- Keeps 25 frames in an open rack. It turns about a vertical axis in a side plate; heights are from the table, distances from that axis.
- The plate is 12.5 mm thick, centred on the axis; its front is 24.7 mm ahead, with the outer corner chamfered 1 mm and the inner one 5 mm.
- Pivot holes, 2.6 mm: the upper from 179.5 down to 171.5, the lower from 6 up to 11.2.
- A plastic pad under the plate, its face at 3.4, has 0.4 mm detents at both ends of the swing.
- Open: inside the plate's outer face, in a groove 3 mm deep, 25.3 to 31.8 mm behind the axis. Shut: 45° inward, against a lug.
- Frames at home have 148 mm radius, centred 113.3 mm behind and 137.75 mm inward. They lie from 12 to 166 mm high and push with up to 46 N in all.
- Stay between heights 0 and 187. No separate spring, no grease. 3,000 yearly.

One bent wire can be pivot, arms, barrier and spring together. I use 2.5 mm stainless 301 spring wire, which turns freely in the 2.6 mm holes.

The arms are 27.8 mm long. The upright then lies in the groove 0.5 mm below the outer face, clears the plate's front corner by 1.3 mm, and passes frames at home by 1.3 mm.

The upper arm runs at 184.5 mm and the lower at 2.55 mm, so both stay within the height. The upright between them is 182 mm long. With 46 N spread over the frames' height, the stress is 500 to 760 MPa, depending on how firmly the corners hold. Spring-hard wire stands that.

The upper tip, 13 mm long, rests on its hole's floor. The lower, 8.4 mm, stops 0.25 mm short of its own, so the wire pinches the plate between upper tip and pad. The shape is the fitted one: the free upright is bowed, and pulling it straight gives the pinch.

All four bends have one radius, 2.5 mm inside, for one bending tool.

The model, in build123d:

```python
"""Wire gate. Its tips lie on z. It pinches plate and pad between the upper tip and the lower arm.

z = 0 is the lower arm's centre line, 2.55 mm above the table.
"""

from build123d import *

WIRE = 2.5
BEND = 3.75
ARM = 27.8
STEP_TOP = 179.5
STEP_BOTTOM = 4
PIVOT_TOP_DEPTH = 8
LOWER_TIP = 8.4
PAD_PROUD = 0.6
PAD_Z = STEP_BOTTOM - PAD_PROUD
DETENT_DROP = 0.4
UPPER_ARM_Z, LOWER_ARM_Z = 184.5, PAD_Z + DETENT_DROP - WIRE / 2
UPRIGHT, UPPER_TIP = UPPER_ARM_Z - LOWER_ARM_Z, UPPER_ARM_Z - STEP_TOP + PIVOT_TOP_DEPTH

with BuildPart() as gate:
    with BuildLine(Plane.XZ):
        FilletPolyline((0, LOWER_TIP), (0, 0), (ARM, 0), (ARM, UPRIGHT), (0, UPRIGHT),
                       (0, UPRIGHT - UPPER_TIP), radius=BEND)
    with BuildSketch(Plane.XY.offset(LOWER_TIP)):
        Circle(WIRE / 2)
    sweep()

result = gate.part
```
